Design the rear end shield of a 130 mm square servo motor, 10,000 a year, sealed to IP65. Forward of its joint face it centres in a 118 mm housing bore, which leaves 5 mm of depth and needs an O-ring of 1.5 mm cord; four M5 screws sit on a 136 mm circle, 13° anticlockwise off the diagonals seen from behind. The motor's mounting bolts pass on a 145 mm circle at 45°, so the shield's corners must be cut back. Behind the joint face it carries a 47 × 14 mm ball bearing from 5 to 19 mm, which must slide lengthwise against a wave washer working in a 2 mm gap, under 296 N across. A 14 mm shaft tail passes through. At 22 mm an encoder cover seats with a 68 mm bore, a flat gasket 74.5 mm across and four M4 screws on an 83 mm circle at 45°, and at 26 mm a spring bracket needs two M3 threads 55 mm apart, level with the shaft.

Bearing seat, spigot and cover register must share one axis, yet most of the shape is thin wall. A380 die-casting gives the walls, and turning from both sides gives the seats.

The bearing seat is 47.01 mm, so the ring can slide. Its floor at 21 mm leaves the washer its 2 mm. The spigot is 117.97 mm, and its groove leaves 1.15 mm under the bore, which squeezes the cord by 0.35.

The back is sunk to 6.5 mm inside a rim, which leaves a 4 mm plate instead of a solid 13.5 mm block that would cast porous. Inside, a well round the bearing hub is bridged by four ribs. The gate lies in 0.8 mm of stock on the joint face and is faced off with it.

An 80 mm platform with four ears carries the cover, and a 67.9 mm register centres it. The M3 threads go 9 mm into the hub's wall, outside the bearing seat.

CAD program (CadQuery, mm):

```python
"""Rear shield."""

import math
import cadquery as cq

FRAME = 130
HALF = FRAME / 2
LUG = 42  # the corners are relieved from here on, for the mounting bolts
LUG_R = 3.5
GROOVES = (18, 24, 30)  # off the middle of each side; top and underside have the last only
GROOVE_W = 4
GROOVE_DEPTH = 4
FRAME_PCD = 136
FRAME_ANGLE = 58
FRAME_HOLE = 5.5
STOCK = 0.5  # left on the castings for machining
FIT = 0.03  # comes off each spigot
FRONT_T = 18
SPIGOT_H = 5
SPIGOT_WALL = 3.2
RING_GROOVE = (2, 1.15)  # width and depth
HOUSING_L = 70
REAR_AT = FRONT_T + HOUSING_L
STATOR_BORE = 118
REAR_T = 13.5
REAR_WALL = 4
WELL_ROOF = 19.5
FIELD_AT, FIELD_RIM = 6.5, 2.5  # the back is sunk inside a rim
SCREW_BOSS = 11
PLATFORM_D = 80  # carries the cover
PLATFORM_H = 22
REGISTER_D = 68
REGISTER_H = 26
DISH_D, DISH_FLOOR = 44, 24.5  # the register is sunk round the tail hole
REAR_BEARING = (20, 47, 14)  # 6204
REAR_BEARING_AT = 93
WAVE_GAP = 2  # the wave washer presses with about 135 N in it
REAR_FLOOR = REAR_BEARING_AT - REAR_AT + REAR_BEARING[2] + WAVE_GAP
REAR_HUB_D = 59.5
REAR_HUB_END = 3
TAIL_HOLE = 22
COVER_PCD = 83
EAR_D = 10
COVER_THREAD = 7.5
SPRING_PCD = 55
SPRING_THREAD = 9


def polar(radius, angle):
    return radius * math.cos(math.radians(angle)), radius * math.sin(math.radians(angle))


def lean(depth, angle):
    return depth * math.tan(math.radians(angle))


FRAME_SCREWS = [polar(FRAME_PCD / 2, FRAME_ANGLE + 90 * i) for i in range(4)]
COVER_SCREWS = [polar(COVER_PCD / 2, 45 + 90 * i) for i in range(4)]
SPRING_SCREWS = [polar(SPRING_PCD / 2, a) for a in (0, 180)]


def turned(points):
    """A solid turned about z, from corners (r, z) or (r, z, fillet)."""
    corners = [p[:2] for p in points]
    face = cq.Sketch().polygon([*corners, corners[0]])
    for p in points:
        if len(p) == 3:
            face.reset().vertices(cq.selectors.NearestToPointSelector((p[0], p[1], 0))).fillet(p[2])
    return cq.Workplane("XZ").placeSketch(face.reset()).revolve()


def rounded_rect(width, height, radius):
    return cq.Sketch().rect(width, height).vertices().fillet(radius).reset()


def frame_outline(inset=0):
    """The outline that housing and shields share: a cross over a circle, with cooling grooves."""
    r = HALF - inset
    upright = rounded_rect(2 * (LUG - inset), 2 * r, LUG_R - inset)
    side_groove = rounded_rect(2 * (GROOVE_DEPTH + inset), GROOVE_W + 2 * inset, 1 + inset)
    top_groove = rounded_rect(GROOVE_W + 2 * inset, 2 * (GROOVE_DEPTH + inset), 1 + inset)
    return (
        rounded_rect(2 * r, 2 * (LUG - inset), LUG_R - inset)
        .each(lambda loc: upright.moved(loc))
        .circle(r - 0.01)
        .clean()
        .reset()
        .vertices()
        .filter(lambda v: abs(math.hypot(v.X, v.Y) - r) < 0.1)
        .fillet(1 + inset)
        .reset()
        .push([(x * HALF, y * g) for x in (1, -1) for y in (1, -1) for g in GROOVES])
        .each(lambda loc: side_groove.moved(loc), mode="s")
        .reset()
        .push([(x * GROOVES[-1], y * HALF) for x in (1, -1) for y in (1, -1)])
        .each(lambda loc: top_groove.moved(loc), mode="s")
        .reset()
    )


def field_outline(inset=0):
    """The sunk field of the back, clear of the screw bosses."""
    across = FRAME - 2 * (GROOVE_DEPTH + FIELD_RIM) - 2 * inset
    along = 2 * (LUG - FIELD_RIM) - 2 * inset
    r = across / 2 + 2
    return (
        cq.Sketch()
        .rect(across, along)
        .rect(along, across)
        .circle(r)
        .clean()
        .parray(FRAME_PCD / 2, FRAME_ANGLE, 360, 4)
        .circle(SCREW_BOSS / 2 + 0.5 + inset, mode="s")
        .reset()
        .clean()
        # inner corners lie on the circle, outer ones well beyond it
        .vertices()
        .filter(lambda v: abs(v.Y) > 1 and math.hypot(v.X, v.Y) < r + 2)
        .fillet(1.5 + inset)
        .reset()
        .vertices()
        .filter(lambda v: math.hypot(v.X, v.Y) > r + 2)
        .fillet(1.5 - inset)
        .reset()
    )


def cover_outline(inset=0):
    """The round flange of the encoder cover with its four ears."""
    r = PLATFORM_D / 2 - inset
    return (
        cq.Sketch()
        .circle(r)
        .push(COVER_SCREWS)
        .circle(EAR_D / 2 - inset)
        .reset()
        .clean()
        .vertices()
        .filter(lambda v: abs(math.hypot(v.X, v.Y) - r) < 0.01 and abs(v.Y) > 1)
        .fillet(2 + inset)
        .reset()
    )


def spigot_contour(d, way):
    """A shield's turned spigot, from its chamfered end to the joint face at z = 0."""
    r = (d - FIT) / 2
    return [(r - 0.6, way * SPIGOT_H), (r, way * (SPIGOT_H - 0.6)), (r, 0)]


def ring_groove(d, at):
    """The O-ring groove of a spigot, about z = at."""
    w, r = RING_GROOVE[0] / 2, d / 2 - RING_GROOVE[1]
    return turned([(r, at - w), (d / 2 + 1, at - w), (d / 2 + 1, at + w), (r, at + w)])


REAR_SEAT_D = REAR_BEARING[1] + 0.01  # the rear bearing floats
REAR_SEAT = [(REAR_BEARING[1] / 2 + 0.8, REAR_HUB_END), (REAR_SEAT_D / 2, REAR_HUB_END + 0.8), (REAR_SEAT_D / 2, REAR_FLOOR),
             (TAIL_HOLE / 2, REAR_FLOOR), (TAIL_HOLE / 2, REGISTER_H)]
REGISTER_CONTOUR = [(REGISTER_D / 2 - 0.55, REGISTER_H), (REGISTER_D / 2 - 0.05, REGISTER_H - 0.5), (REGISTER_D / 2 - 0.05, PLATFORM_H)]


def tapped_hole(d, pitch, depth):
    """A blind thread from z = 0 down, at its major diameter, with the drilled hole beneath."""
    core, drilled = (d - pitch) / 2, depth + 2 * pitch
    return turned([(0, 0), (d / 2, 0), (d / 2, -depth), (core, -depth), (core, -drilled), (0, -drilled - lean(core, 20))])


def drafted(outline, at, height, angle):
    """The outline, laid at z = at and drawn out to the height; its walls lean in by the angle."""
    far = outline(lean(abs(height), angle)).moved(cq.Location((0, 0, height)))
    return cq.Workplane("XY", origin=(0, 0, at)).placeSketch(outline(0), far).loft(ruled=True)


JOINT_STOCK = 0.8  # the gate lies in this layer and is faced off with it


def rear_shield_casting():
    rim, spigot, hub = STATOR_BORE / 2 - SPIGOT_WALL, STATOR_BORE / 2 + STOCK, REAR_HUB_D / 2
    plate, well = FIELD_AT - REAR_WALL, PLATFORM_D / 2 - REAR_WALL
    cast = drafted(frame_outline, -JOINT_STOCK, REAR_T + JOINT_STOCK, 1.3)
    # sunk field, platform, register and spigot
    field = drafted(field_outline, REAR_T, FIELD_AT - REAR_T, 3.6).faces("<Z").edges().fillet(0.8)
    cast = (
        cast.cut(field)
        .union(drafted(cover_outline, FIELD_AT, PLATFORM_H - FIELD_AT + STOCK, 1.3))
        .union(cq.Workplane(obj=cq.Solid.makeCone(
            REGISTER_D / 2 + 0.6, REGISTER_D / 2 + 0.4, REGISTER_H - PLATFORM_H, cq.Vector(0, 0, PLATFORM_H + STOCK))))
        .union(cq.Workplane(obj=cq.Solid.makeCone(
            spigot, spigot + 0.2, SPIGOT_H - JOINT_STOCK, cq.Vector(0, 0, -SPIGOT_H))))
    )
    # hollow inside, round the bearing hub
    seat, tail = REAR_BEARING[1] / 2 - 0.3, TAIL_HOLE / 2 - 0.3
    cast = cast.cut(
        turned([(0, -SPIGOT_H), (rim, -SPIGOT_H), (rim - 0.5, plate, 1.5), (well + 0.6, plate, 1), (well - 0.1, WELL_ROOF, 1.2),
                (hub + 0.9, WELL_ROOF, 1.2), (hub, REAR_HUB_END), (seat, REAR_HUB_END), (seat - 0.75, REAR_FLOOR - STOCK, 0.8),
                (tail, REAR_FLOOR - STOCK), (tail - 0.35, DISH_FLOOR), (DISH_D / 2 - 1, DISH_FLOOR, 1), (DISH_D / 2, REGISTER_H + STOCK),
                (0, REGISTER_H + STOCK)])
    )
    rib = drafted(
        lambda inset: cq.Sketch().rect(well - hub + 5 - 2 * inset, 4 - 2 * inset), WELL_ROOF, REAR_T - WELL_ROOF, 3.8
    ).translate(((hub + well) / 2, 0, 0))
    for i in range(4):
        cast = cast.union(rib.rotate((0, 0, 0), (0, 0, 1), 45 + 90 * i))
    for x, y in FRAME_SCREWS:
        cast = cast.cut(cq.Workplane(obj=cq.Solid.makeCone(
            FRAME_HOLE / 2 - 0.85, FRAME_HOLE / 2 - 0.2, REAR_T + JOINT_STOCK, cq.Vector(x, y, -JOINT_STOCK))))
    return cast


# joint face, spigot, O-ring groove, bearing seat, register and platform
shield = (
    rear_shield_casting()
    .cut(turned([*spigot_contour(STATOR_BORE, -1), (FRAME, 0), (FRAME, -SPIGOT_H)]))
    .cut(ring_groove(STATOR_BORE, -SPIGOT_H / 2))
    .cut(turned([(0, REAR_HUB_END), *REAR_SEAT, *REGISTER_CONTOUR, (HALF, PLATFORM_H), (HALF, REGISTER_H + 1), (0, REGISTER_H + 1)]))
    .cut(cq.Workplane("XY").pushPoints(FRAME_SCREWS).circle(FRAME_HOLE / 2).extrude(REAR_T))
)
for x, y in COVER_SCREWS:
    shield = shield.cut(tapped_hole(4, 0.7, COVER_THREAD).translate((x, y, PLATFORM_H)))
for x, y in SPRING_SCREWS:
    shield = shield.cut(tapped_hole(3, 0.5, SPRING_THREAD).translate((x, y, REGISTER_H)))

result = shield
```
